- Floor of a closed steel tub, sunk in a crawler's deck, on which a gearbox is clamped.
- Datum: x from the gearbox's output axis toward the front, v outward from the module's middle.
- Walls, welded on top all round: inner faces at x -90 and 157, v -54 and 98. They are 3 thick, the front one 6.
- Gearbox slide: lies flat on the floor. Four M8 screws from above clamp it, at (-60, -38), (30, -38), (124, -38) and (124, 80). Nobody can hold a nut below.
- Load: the drive chain pulls the gearbox with up to 7.2 kN, toward the rear and 45.7° downward, 94 above the floor and at v 131.
- A running track passes 43 below the floor's top face.
- Wet and muddy underneath; the tub must stay tight.
- 200 a year.

The floor has to hold four threads with no access from below, so I make it thick enough to be its own nut: 8 mm S235, one full diameter of M8.

The chain's horizontal pull is 7.2 × cos 45.7° = 5.0 kN. Four M8 screws at about 16 kN each hold 9.6 kN by friction at 0.15 in a straight line. But the pull acts 140 mm to one side of their middle, and with that twist of 0.7 kN m their grip is about used up; this has to be tested.

The plate measures 256 × 158 and ends flush with the walls' outer faces. The walls stand on it, and one weld outside closes the joint all round. At 8 mm it leaves 35 mm above the track.

It is laser-cut with corners of 2 mm radius. The threads are cut in a jig after welding, since the heat would pull them out of place. The tub is powder coated with the deck.

The model, in build123d:

```python
"""Reducer tray. The tub's floor; y is the module's v."""

from build123d import *

BOX_V = 38
BOX_L = 172
BOX_W = 112
TAKE_UP, LET_OUT = 15, 2  # the slide's travel from a taut new chain: enough for 2.9% of wear
SLIDE = (-BOX_L / 2, -52, 140, BOX_V + BOX_W / 2 + 2)
SLIDE_SCREWS = ((-60, -38), (30, -38), (124, -38), (124, 80))
WELL = (SLIDE[0] - LET_OUT - 2, SLIDE[1] - 2, SLIDE[2] + TAKE_UP + 2, SLIDE[3] + 2)
TRAY_T = 8
TUB_T = 3
TUB_END_T = 6


def holes(d, places):
    """A sketch of round holes."""
    with BuildSketch(mode=Mode.PRIVATE) as pattern:
        with Locations(*places):
            Circle(d / 2)
    return pattern.sketch


def rounded(corners):
    """A sketch from corners (x, y) or (x, y, radius)."""
    with BuildSketch(mode=Mode.PRIVATE) as shape:
        with BuildLine():
            Polyline(*[c[:2] for c in corners], close=True)
        make_face()
        for c in corners:
            if len(c) == 3:
                fillet(shape.vertices().sort_by_distance((c[0], c[1], 0))[0], c[2])
    return shape.sketch


def window(x0, y0, x1, y1, r):
    return rounded([(x0, y0, r), (x1, y0, r), (x1, y1, r), (x0, y1, r)])


x0, v0, x1, v1 = WELL
with BuildPart() as tray:
    with BuildSketch():
        add(window(x0 - TUB_T, v0 - TUB_T, x1 + TUB_END_T, v1 + TUB_T, 2))
        add(holes(8, SLIDE_SCREWS), mode=Mode.SUBTRACT)
    extrude(amount=TRAY_T)

result = tray.part
```
